The ceiling of each air shower section is a 1.2 mm stainless sheet, 797 mm wide between its folded-up sides and 847 mm long between its folded-up ends. A cut-out of 650 x 116 mm for a lamp, in the middle with its long side across, takes most of its stiffness. We want a stiffener that lies on top of the sheet, 400 a year.

The lamp weighs 0.9 kg. Six spring clips hold it to the long edges of the cut-out and draw its rim up against a sponge seal, which they squeeze by only 1.2 mm. If the edges sag by much of that, the seal opens. The seal also wraps over the edge and covers 8 mm of the sheet's top all round.

Room, centred on the cut-out: 790 mm across the tunnel, 280 mm along it, and 20 mm above the sheet, where a plate with switchgear may lie. Screws stick out up to 5 mm below that plate, 260 mm to either side of the middle, at 90 mm toward the entry and at 10 and 110 mm toward the exit. The switchgear is in the first section only. With its two bearers it weighs about 13 kg, and it stands on the same sheet, 240 mm before and behind the cut-out's middle.

The sheet's underside is the brushed, visible ceiling and must stay unmarked. Dry inside, 10 to 35 °C.

The sheet sags along the long edges of the cut-out, so that is where I put height. The stiffener is a channel of 1.2 mm stainless 304, laser cut and bent, 740 x 170 mm. Its two sides form ribs 18 mm high, with 10 mm lips turned inward at the top. That stays 2 mm under the switchgear's plate, and 3 mm beside the nearest of its screws.

Each rib, with its lip and the strip at its foot, has about 2500 mm⁴. It carries half the lamp's weight, 4.5 N, its own 3 N, and the sheet from the cut-out's edge to halfway between the rib and the end fold, 14 N. These 21.5 N, spread over 740 mm, bend it by some 0.23 mm. In the first section up to half the weight on the nearer switchgear bearer, 32 N, comes on top, which makes 0.56 mm at most. The seal then still keeps over half of its 1.2 mm squeeze, and stays shut.

It runs almost from side to side. Its ends lie 29 mm from the ceiling's folds, which hold the sheet up.

The window is 670 x 136 mm, 10 mm back from the cut-out all round, so the seal's 8 mm lap has room. The remaining strips, 17 mm wide along the ribs and 35 mm at the ends, lie on bonding tape, as welds would show on the ceiling.

CAD program (build123d, mm):

```python
"""Lamp frame. Lies on the ceiling round the lamp's cut-out, almost from wall to wall. Its two ribs keep the cut-out's edges straight within 0.3, and within 0.6 under the switchgear."""

import math
from build123d import *

SHEET = 1.2
LAMP_CUT = (650, 116)
LAMP_FRAME, LAMP_FRAME_LIP, LAMP_FRAME_GAP = (170, 18, 740), 10, 10  # width, height and length; its window stands so far back from the cut-out
Z = Vector(0, 0, 1)


def block(xs, ys, zs, mode=Mode.ADD):
    """A box from three ranges; a single number is a width about the middle."""
    ranges = [sorted(r) if isinstance(r, tuple) else (-r / 2, r / 2) for r in (xs, ys, zs)]
    with Locations(tuple(low for low, high in ranges)):
        Box(*(high - low for low, high in ranges), align=Align.MIN, mode=mode)


def strip(points, t=SHEET):
    """The section of formed sheet. One face runs through the points, with the metal on its left; a corner (u, v) has an inside radius of t, and (u, v, r) of r."""
    spots = [Vector(p[:2]) for p in points]
    ways = [(b - a).normalized() for a, b in zip(spots, spots[1:])]
    with BuildSketch() as section:
        with BuildLine():
            for side in (0, t):
                at = spots[0] + Z.cross(ways[0]) * side
                for point, spot, before, after in zip(points[1:], spots[1:], ways, ways[1:]):
                    turn = math.atan2(before.cross(after).Z, before.dot(after))
                    inside = point[2] if len(point) > 2 else t
                    radius = inside + t if turn > 0 else -inside
                    centre = spot - before * (radius * math.tan(turn / 2)) + Z.cross(before) * radius
                    arc = [centre - Z.cross(way.normalized()) * (radius - side) for way in (before, before + after, after)]
                    if (arc[0] - at).length > 1e-6:
                        Line(at, arc[0])
                    ThreePointArc(*arc)
                    at = arc[2]
                Line(at, spots[-1] + Z.cross(ways[-1]) * side)
            for end in (0, -1):
                Line(spots[end], spots[end] + Z.cross(ways[end]) * t)
        make_face()
    return section.sketch


def channel(width, depth, length, t=SHEET, lip=0, radius=None):
    """A folded channel along y: its web lies on z = 0 and its legs point up."""
    edge = [(width / 2, 0), (width / 2, depth)] + ([(width / 2 - lip, depth)] if lip else [])
    path = [(side * u, v, radius or t) for side in (-1, 1) for u, v in edge[::side]]
    with BuildPart() as part:
        extrude(Plane.XZ * strip(path, t), length / 2, both=True)
    return part.part


with BuildPart() as part:
    add(channel(*LAMP_FRAME, lip=LAMP_FRAME_LIP), rotation=(0, 0, 90))
    block(*(side + 2 * LAMP_FRAME_GAP for side in LAMP_CUT), (0, SHEET), Mode.SUBTRACT)

result = part.part
```
